This is the first link of a SCARA robot, 3,000 a year. Take x from the shoulder axis and heights from the table. At x = 0 it sits on a reducer's output: top face at 209, 110 mm across, 25 deep, twelve M4 threads on a 102 circle. At x = 425 a second reducer stands on it at 223, with a 70 mm pilot and sixteen M3 threads on a 62 circle, screwed from below. The base ends at 174; the next link starts at 231. A 113 mm cap closes each screw recess, on a central M4.

The hand, 375 mm beyond the elbow at any angle, pushes 830 N vertically. The shoulder gives 137 N m. In a crash, 16 mm pins, 45 deep, push sideways: one below at x = 82 with 35 kN, two on top at x = 250, y = ±25 with 17 kN each. Their steel block lies on the arm at 229, with an M6 screw between the pins.

With the elbow at a right angle, 830 N at 375 mm twists this link by 311 N m, while its height is limited to the 57 mm between base and next link. At 3,000 a year I die cast it in A380 as a channel 122 wide and 52 high, open below so that one core forms the inside.

An open channel is weak in twist, so ribs cross it at 45°. Two 4.2 mm stringers run from hub to hub, and the 5.2 mm flanks run into both hubs. The pins sit in cored bosses: two of 25 mm on the stringers, with a 5 mm web between them, and one of 28 mm for the harder-hit pin below, tied by 5 mm webs to stringers and hub.

Both reducer seats are milled. So are the spot faces under the screws, where paint would creep. The shoulder's twelve screws at 5.6 kN hold 12 × 5.6 × 0.15 × 51 = 514 N m by friction, against 137.

The part in CadQuery (millimetres):

```python
"""Arm 1."""

import math
import cadquery as cq

UP, DOWN = 1, -1


def polar(r, angle, about=(0, 0)):
    return about[0] + r * math.cos(math.radians(angle)), about[1] + r * math.sin(math.radians(angle))


def bolt_circle(d, count, first=0.0, about=(0, 0)):
    return [polar(d / 2, first + 360 * k / count, about) for k in range(count)]


def both_sides(*points):
    """Each point, and its twin across a link's middle plane."""
    return [(x, side * y) for x, y in points for side in (1, -1)]


ARM1_L = 425
PITCH = {3: 0.5, 4: 0.7, 5: 0.8, 6: 1.0, 8: 1.25, 10: 1.5}
CLEAR = {3: 3.4, 4: 4.5, 5: 5.5, 6: 6.6}
TAP_RUNOUT = 2.5  # pitches of core hole under a blind thread
REAM_STOCK, REAM_RUNOUT = 0.2, 1  # a reamed hole is drilled so much smaller, and deeper
LEAD_IN = 0.5
STOCK = 0.6  # on die-cast faces that are machined
DRAFT = 1
CAST_FILLET = 1.2
SHOULDER_GEAR = dict(spline_h=12, ring_d=110, ring_h=22, ring_pcd=102)
ELBOW_GEAR = dict(spline_d=70, spline_pcd=62)
HAT_T = 3
SPLINE_SCREWS, RING_SCREWS = 16, 12
SPLINE_FIRST, RING_FIRST = 11.25, 22.5  # angles of the first screws
SPOT_FACE_D = {4: 9.5, 3: 8}
SPOT_FACE_H = 0.5
BASE_TOP = 164
POST_D = 8
FLANGE_T = 10
FLANGE_RECESS = 2
FLANGE_TOP = BASE_TOP + FLANGE_T
SHOULDER_SEAT = FLANGE_TOP - FLANGE_RECESS
SHOULDER_HAT = SHOULDER_SEAT + SHOULDER_GEAR["spline_h"] + SHOULDER_GEAR["ring_h"] + HAT_T
SHOULDER_STOP_R = 82
STOP_PIN_D = 16
STOP_L = 45
STOP_BORE = STOP_PIN_D - 0.02
STOP_BOSS_D, STRIKER_BOSS_D, STOP_SCREW_BOSS_D, STOP_CORE_D, STOP_RELIEF_D = 25, 28, 12, 13.8, 17.5
STOP_THREAD_L = 12
STOP_SCREW_CORE = (3.5, 12)
STOP_WEB_W = 5  # ties arm 1's bosses to each other, to the stringers and to the hub
ELBOW_STOP_X, ELBOW_STOP_Y = ARM1_L - 175, 25
ELBOW_STOPS = both_sides((ELBOW_STOP_X, ELBOW_STOP_Y))
ELBOW_STOP_SCREWS = [(ELBOW_STOP_X, 0)]
ARM1_R, ARM1_UNDER, ARM1_TOP, ARM1_EDGE = 61, 177, 229, 2
ARM1_WALL, ARM1_ROOF, ARM1_RIB, ARM1_DECK = 3.5, 5.2, 3.3, 6
ARM1_HUB_BORE, ARM1_FLANK = 113.2, 5.2  # the side walls run into both hubs at their full thickness
ARM1_HUB_D, ARM1_HUB_X = 112.4, 6  # a hub's outside lies off its axis, so that its wall is thickest where the stringers push
STRINGER_Y, STRINGER_W = 25, 4.2  # two ribs from hub to hub
SPOKES, SPOKE_W, SPOKE_RING_D = 8, 3.6, 42  # under the elbow's seat
ARM1_CROSSES = 3  # crossed ribs, the first through the stop's boss
RING_PILOT_H, PILOT_PAD_W, POCKET_CORNER = 8, 18, 2.2  # four pads centre the shoulder's reducer
ELBOW_SEAT = ARM1_TOP - 6
CAP_H = 6
CAP_RECESS_D = 113.6


def spline_screws(gear, about=(0, 0)):
    return bolt_circle(gear["spline_pcd"], SPLINE_SCREWS, SPLINE_FIRST, about)


def ring_screws(gear):
    return bolt_circle(gear["ring_pcd"], RING_SCREWS, RING_FIRST)


ARM1_HOLES = {
    "shoulder ring": dict(
        at=ring_screws(SHOULDER_GEAR), face=SHOULDER_HAT + ARM1_DECK, way=DOWN, d=CLEAR[4], depth=ARM1_DECK, sink=(SPOT_FACE_D[4], SPOT_FACE_H)
    ),
    "elbow spline": dict(at=spline_screws(ELBOW_GEAR, (ARM1_L, 0)), face=ELBOW_SEAT, way=DOWN, d=CLEAR[3], depth=ARM1_DECK),
    "shoulder cap": dict(at=[(0, 0)], face=ARM1_TOP - CAP_H, way=DOWN, d=4, depth=8, tapped=True, through=False),
    "elbow stops": dict(at=ELBOW_STOPS, face=ARM1_TOP, way=DOWN, d=STOP_BORE, depth=STOP_L, reamed=True),
    "stop screw": dict(at=ELBOW_STOP_SCREWS, face=ARM1_TOP, way=DOWN, d=6, depth=STOP_THREAD_L, tapped=True, through=False),
    "elbow cap": dict(at=[(ARM1_L, 0)], face=ARM1_UNDER + CAP_H, way=UP, d=4, depth=8, tapped=True, through=False),
    "shoulder stop": dict(at=[(SHOULDER_STOP_R, 0)], face=ARM1_UNDER, way=UP, d=STOP_BORE, depth=STOP_L, through=False, reamed=True),
}


def drum(d, z0, z1, at=((0, 0),)):
    """A round boss or bore between two heights, at each point."""
    return cq.Workplane("XY", origin=(0, 0, min(z0, z1))).pushPoints(at).circle(d / 2).extrude(abs(z1 - z0))


def taper(d0, d1, z0, z1, at=((0, 0),)):
    """A cone from d0 at z0 to d1 at z1, at each point."""
    (z0, d0), (z1, d1) = sorted([(z0, d0), (z1, d1)])
    cone = cq.Solid.makeCone(d0 / 2, d1 / 2, z1 - z0)
    return cq.Workplane("XY", origin=(0, 0, z0)).pushPoints(at).eachpoint(lambda loc: cone.moved(loc), True)


def drafted(d, tip, root, at=((0, 0),), draft=DRAFT):
    """A cast boss or cored hole: d across at its tip, wider toward its root."""
    return taper(d, d + 2 * abs(root - tip) * math.tan(math.radians(draft)), tip, root, at)


def seat(part, d, mouth, floor, at=((0, 0),)):
    """A machined bore with a lead-in chamfer at its mouth."""
    lead_in = taper(d + 2 * LEAD_IN, d, mouth, mouth + math.copysign(LEAD_IN, floor - mouth), at)
    return part.cut(drum(d, mouth, floor, at)).cut(lead_in)


def drill(part, at, face, way, d, depth, tapped=False, through=True, sink=None, reamed=False):
    bores = [(d, depth)]
    if tapped and not through:
        bores.append((d - PITCH[d], depth + TAP_RUNOUT * PITCH[d]))
    if reamed and not through:
        bores.append((d - REAM_STOCK, depth + REAM_RUNOUT))
    if sink:
        bores.append(sink)
    for bore_d, bore_depth in bores:
        part = part.cut(drum(bore_d, face, face + way * bore_depth, at))
    return part


def edges_at(part, z):
    return part.edges().filter(lambda edge: all(abs(edge.positionAt(t).z - z) < 1e-4 for t in (0, 0.4, 1)))


def arm1_pockets(inside_r, ceiling):
    cells = (
        cq.Sketch()
        .push([(ARM1_L / 2, 0)])
        .rect(ARM1_L, 2 * inside_r)
        .push(both_sides((ARM1_L / 2, STRINGER_Y)))
        .rect(ARM1_L, STRINGER_W, mode="s")
        .push([(ARM1_HUB_X, 0), (ARM1_L - ARM1_HUB_X, 0)])
        .circle(ARM1_HUB_D / 2, mode="s")
    )
    for k in range(2 * ARM1_CROSSES):
        for side in (1, -1):
            cells = cells.push([(SHOULDER_STOP_R + (k + 0.5) * inside_r, side * inside_r / 2)]).slot(
                math.sqrt(2) * inside_r, ARM1_RIB, angle=45 * side * (-1) ** k, mode="s"
            )
    cells = (
        cells.push([(ARM1_R, 0)])
        .rect(2 * (SHOULDER_STOP_R - ARM1_R), STOP_WEB_W, mode="s")
        .push([(SHOULDER_STOP_R, 0)])
        .circle(STRIKER_BOSS_D / 2, mode="s")
        .rect(STOP_WEB_W, 2 * STRINGER_Y, mode="s")
        .rect(ARM1_RIB, 2 * ARM1_R, mode="s")
        .push(ELBOW_STOPS)
        .circle(STOP_BOSS_D / 2, mode="s")
        .push([(ELBOW_STOP_X, 0)])
        .rect(STOP_WEB_W, 2 * ELBOW_STOP_Y, mode="s")
        .push([(ARM1_L, 0)])
        .circle(ARM1_HUB_BORE / 2)
        .circle(SPOKE_RING_D / 2, mode="s")
    )
    for k in range(SPOKES // 2):
        cells = cells.rect(ARM1_HUB_BORE + 1, SPOKE_W, angle=360 * k / SPOKES, mode="s")
    cells = cells.clean().reset().vertices().fillet(POCKET_CORNER)
    pockets = (
        cq.Workplane("XY", origin=(0, 0, ARM1_UNDER))
        .placeSketch(cells)
        .extrude(ceiling - ARM1_UNDER, taper=DRAFT)
    )
    return edges_at(pockets, ceiling).fillet(CAST_FILLET)


def pilot_pads():
    top, height = SHOULDER_HAT - STOCK, RING_PILOT_H - STOCK
    root = PILOT_PAD_W / 2
    tip = root - height * math.tan(math.radians(3 * DRAFT))
    bar = (
        cq.Workplane("YZ", origin=(0, 0, top))
        .polyline([(-root, 0), (root, 0), (tip, -height), (-tip, -height)])
        .close()
        .extrude(ARM1_R, both=True)
    )
    ring = (
        cq.Workplane("XY", origin=(0, 0, top - height))
        .circle(ARM1_HUB_BORE / 2 + 1)
        .circle((SHOULDER_GEAR["ring_d"] - 3 * STOCK) / 2)
        .extrude(height)
    )
    cross = bar.rotate((0, 0, 0), (0, 0, 1), 45).union(bar.rotate((0, 0, 0), (0, 0, 1), 135))
    return cross.intersect(ring)


def arm1_casting():
    elbow = [(ARM1_L, 0)]
    inside_r, ceiling = ARM1_R - ARM1_FLANK, ARM1_TOP - ARM1_ROOF
    casting = (
        cq.Workplane("XY", origin=(ARM1_L / 2, 0, ARM1_UNDER))
        .slot2D(ARM1_L + 2 * ARM1_R, 2 * ARM1_R)
        .extrude(ARM1_TOP - ARM1_UNDER, taper=DRAFT)
    )
    casting = edges_at(casting, ARM1_TOP).fillet(ARM1_EDGE).cut(arm1_pockets(inside_r, ceiling))
    # The shoulder's hub: reducer below the deck, screw heads and cap above it
    casting = (
        casting.cut(taper(ARM1_HUB_BORE, ARM1_HUB_BORE - 1.2, ARM1_UNDER, SHOULDER_HAT - STOCK))
        .union(pilot_pads())
        .cut(drafted(CAP_RECESS_D - 0.5, SHOULDER_HAT + ARM1_DECK, ARM1_TOP, draft=2 * DRAFT))
        .union(drafted(POST_D, ARM1_TOP - CAP_H, SHOULDER_HAT + ARM1_DECK, draft=3 * DRAFT))
    )
    casting = edges_at(casting, SHOULDER_HAT + ARM1_DECK).fillet(CAST_FILLET / 2)
    # The elbow's hub: the seat hangs from the roof
    casting = (
        casting.cut(drafted(CAP_RECESS_D, ARM1_UNDER + CAP_H, ARM1_UNDER, elbow, 3 * DRAFT))
        .cut(drafted(SPOKE_RING_D - 3 * SPOKE_W, ceiling, ARM1_UNDER, elbow))
        .union(drafted(ELBOW_GEAR["spline_d"] + 2 * ARM1_WALL, ELBOW_SEAT - ARM1_DECK, ceiling, elbow, 3 * DRAFT))
        .cut(drafted(ELBOW_GEAR["spline_d"] - 3 * STOCK, ELBOW_SEAT + STOCK, ARM1_TOP, elbow, 3 * DRAFT))
        .union(drafted(POST_D, ARM1_UNDER + CAP_H, ELBOW_SEAT - ARM1_DECK, elbow))
    )
    # The stops' bosses are cored, those of the elbow's pins from both ends
    return (
        casting.cut(drafted(STOP_CORE_D, ARM1_TOP - STOP_L + ARM1_WALL, ARM1_TOP, ELBOW_STOPS))
        .cut(drafted(STOP_RELIEF_D, ARM1_TOP - STOP_L, ARM1_UNDER, ELBOW_STOPS, 3 * DRAFT))
        .cut(drafted(STOP_CORE_D, ceiling - 1, ARM1_UNDER, [(SHOULDER_STOP_R, 0)]))
        .union(drafted(STOP_SCREW_BOSS_D, ARM1_TOP - STOP_THREAD_L - ARM1_ROOF, ceiling, ELBOW_STOP_SCREWS, 3 * DRAFT))
        .cut(drafted(STOP_SCREW_CORE[0], ARM1_TOP - STOP_SCREW_CORE[1], ARM1_TOP, ELBOW_STOP_SCREWS, 2 * DRAFT))
    )


arm = arm1_casting()
arm = seat(arm, SHOULDER_GEAR["ring_d"], SHOULDER_HAT - RING_PILOT_H, SHOULDER_HAT)
arm = seat(arm, ELBOW_GEAR["spline_d"], ARM1_TOP, ELBOW_SEAT, [(ARM1_L, 0)])
arm = arm.cut(drum(SPOT_FACE_D[3], ARM1_UNDER, ELBOW_SEAT - ARM1_DECK + SPOT_FACE_H, spline_screws(ELBOW_GEAR, (ARM1_L, 0))))
for holes in ARM1_HOLES.values():
    arm = drill(arm, **holes)

result = arm
```
